Floor and both sides of a 63 kg bench instrument, 640 mm deep, 620 wide, on 15 mm feet. Measure x from the front, y from the right, z from the bench.

Screwed from below, at x; y:
- condensing unit, M6: 366/586; 70/410
- pump, M5: 418/578; 480/580
- chamber, M6: 144/282; 402/540
- mains box, M4: 78/298; 324
- front panel, M4: 50; 103/250/517
- feet, M5: 80/610; 70/550 and 345; 310

Fuse holder, from above, M4: 610; 116/164.

Earth studs, pressed in from below, M4: 600; 34 and 341; 420.

The top's underside: z 273, rising from x 363 to z 316 behind x 375, falling at 45° before x 55 to a front lip, x 2 to 4, that ends at z 198. Front panel's inner face: x 2, at 45° below z 44.

Right side, z 36: inlet 32 × 24 at x 551, M3 screws 42 apart; switch 27.5 × 11 at x 489. Left side: 30 mm grommet, x 601, z 162. Condenser air enters right, x 376 to 576, below z 252.

Spilt water and ethanol must drain. Spills come through the lid strike's slot in the top at 108; 358, and the cold pipes drip at 338; 168. 300 a year.

Heavy units, feet and side openings all have to hold their places on one base. I fold floor and sides as a single U from 2 mm DC01 steel, so no seam runs along the floor's sides where a spill could creep out. The inside bend radius is 2 mm, one thickness.

Air enters through 84 slots of 4.8 × 50 mm, too narrow for a finger. They open 84 × 235 = 19,700 mm², a little of it beside and above the condenser. The left side has the same field, and a turret punch makes all 168 slots with one tool.

Screws that pass through get clearance: 6.6 mm for M6, 5.5 for M5. Feet, front panel, fuse holder and inlet need threads, and 2 mm of sheet gives M5 only 2 / 0.8 = 2.5 turns. Their holes are therefore sized for press nuts.

Two 6.6 mm holes drain the floor. The side walls end under the top and behind the front panel, which cover those edges. The steel is powder coated against spills.

The part in CadQuery (millimetres):

```python
"""Chassis."""

import math

import cadquery as cq

DEPTH, WIDTH, T = 640, 620, 2
BASE = 15  # height of the feet
FLOOR, NOSE, DECK, ROOF = BASE + T, BASE + 205, BASE + 260, BASE + 303
CHIN, SLOPE_X, STEP_X, ROOF_X, LIP = 31, 55, 363, 375, 22
BACK = DEPTH - 10  # outer face of the recessed rear panel
SLOT_W, SLOT_L, SLOT_PITCH, SLOT_ROW = 4.8, 50, 9.6, 54.5
SIDE_VENTS, SIDE_VENT_X, SIDE_VENT_Z = (21, 4), 484, BASE + 147
INLET_CUT = (32, 24)
ROCKER_CUT = (27.5, 11)
GROMMET_HOLE = 30
CX = 213
CY = 471
POST_R = 98
STRIKE_X = 108
STRIKE_Y = 358
TX = 203
TY = 168
COIL_END = 147
CLINCH_HOLE = {3: 4.2, 4: 5.4, 5: 6.4}


def grid(x, y, dx, dy):
    return [(x + i * dx / 2, y + j * dy / 2) for i in (-1, 1) for j in (-1, 1)]


def polar(x, y, r, *angles):
    return [(x + r * math.cos(math.radians(a)), y + r * math.sin(math.radians(a))) for a in angles]


INLET, ROCKER = (551, BASE + 21), (489, BASE + 21)
COOLER, PUMP = (SIDE_VENT_X - 8, 240), (498, 530)
BOX = (188, 302)
FUSE = (BACK - 20, 140)  # behind the rear panel
EXHAUST = (PUMP[0] + 103, FLOOR + 145)
FEET = grid(DEPTH / 2 + 25, WIDTH / 2, DEPTH - 110, WIDTH - 140) + [(DEPTH / 2 + 25, WIDTH / 2)]
DRAINS = [(STRIKE_X, STRIKE_Y), (TX + COIL_END - 12, TY)]  # under the strike's slot and the cold pipes
STUDS = [(600, 34), (341, 420)]
CHIN_SCREWS = [(CHIN + 19, y) for y in (103, 250, 517)]
COOLER_SCREWS, PUMP_SCREWS = grid(*COOLER, 220, 340), grid(*PUMP, 160, 100)
POST_NUTS = polar(CX, CY, POST_R, 45, 135, 225, 315)  # they set the seal level with the lid glass
FUSE_SCREWS = [(FUSE[0], FUSE[1] + y) for y in (-23.8, 23.8)]
BOX_SCREWS = [(BOX[0] + x, BOX[1] + 22) for x in (-110, 110)]
INLET_HOLES = [(INLET[0] + x, INLET[1]) for x in (-21, 21)]

start, bend = CHIN + T, BASE + 2 * T

# side panel, inside the folded front and top sheets
slant = T / 2 * math.sqrt(2)  # half a thickness, measured along x on the 45 degree slopes
lean = (ROOF_X - STEP_X) / (ROOF - DECK)
step = T / 2 * (math.hypot(1, lean) - lean)
chin_line = CHIN + BASE - T / 2 + slant
nose_line = NOSE - T / 2 - slant
chin_bend = (T, chin_line - T)
slope_bend = (DECK - T - nose_line, DECK - T)
step_bend = (STEP_X + step, DECK - T)
roof_bend = (ROOF_X + step, ROOF - T)

side = (
    cq.Workplane("XZ")
    .polyline([
        (chin_line - bend, bend),
        chin_bend,
        (T, NOSE - LIP),
        (2.2 * T, NOSE - LIP),  # clears the lip of the top
        (2.2 * T, nose_line + 2.2 * T),
        slope_bend,
        step_bend,
        roof_bend,
        (DEPTH, ROOF - T),
        (DEPTH, bend),
    ])
    .close()
    .extrude(-T)
)
for (x, z), radius in ((chin_bend, T), (slope_bend, T), (step_bend, 2 * T), (roof_bend, T)):
    side = side.edges(cq.selectors.NearestToPointSelector((x, T / 2, z))).fillet(radius)

# floor with its two folded edges; the inside radius is one thickness
tray = (
    cq.Workplane("XY", origin=(start, 0, BASE))
    .box(DEPTH - start, WIDTH, bend + 1 - BASE, centered=False)
    .edges("|X and <Z")
    .fillet(2 * T)
)
hollow = (
    cq.Workplane("XY", origin=(start, T, FLOOR))
    .box(DEPTH - start, WIDTH - 2 * T, 2 * T, centered=False)
    .edges("|X and <Z")
    .fillet(T)
)
chassis = tray.cut(hollow).union(side).union(side.translate((0, WIDTH - T, 0)))

# right side: inlet and rocker
chassis = (
    chassis.copyWorkplane(cq.Workplane("XZ"))
    .moveTo(*INLET)
    .rect(*INLET_CUT)
    .moveTo(*ROCKER)
    .rect(*ROCKER_CUT)
    .cutBlind(-T)
    .pushPoints(INLET_HOLES)
    .hole(CLINCH_HOLE[3], T)
)

# left side: exhaust
chassis = (
    chassis.copyWorkplane(cq.Workplane("XZ", origin=(0, WIDTH - T, 0)))
    .pushPoints([EXHAUST])
    .hole(GROMMET_HOLE, T)
)

# floor
for places, d in (
    (FEET, CLINCH_HOLE[5]),
    (COOLER_SCREWS + POST_NUTS + DRAINS, 6.6),
    (PUMP_SCREWS, 5.5),
    (BOX_SCREWS, 4.5),
    (FUSE_SCREWS + CHIN_SCREWS, CLINCH_HOLE[4]),
    (STUDS, 4),
):
    chassis = (
        chassis.copyWorkplane(cq.Workplane("XY", origin=(0, 0, FLOOR)))
        .pushPoints(places)
        .hole(d, T)
    )

# vents through both sides
chassis = (
    chassis.copyWorkplane(cq.Workplane("XZ", origin=(SIDE_VENT_X, 0, SIDE_VENT_Z)))
    .rarray(SLOT_PITCH, SLOT_ROW, *SIDE_VENTS)
    .slot2D(SLOT_L, SLOT_W, 90)
    .cutBlind(-WIDTH)
)

result = chassis
```
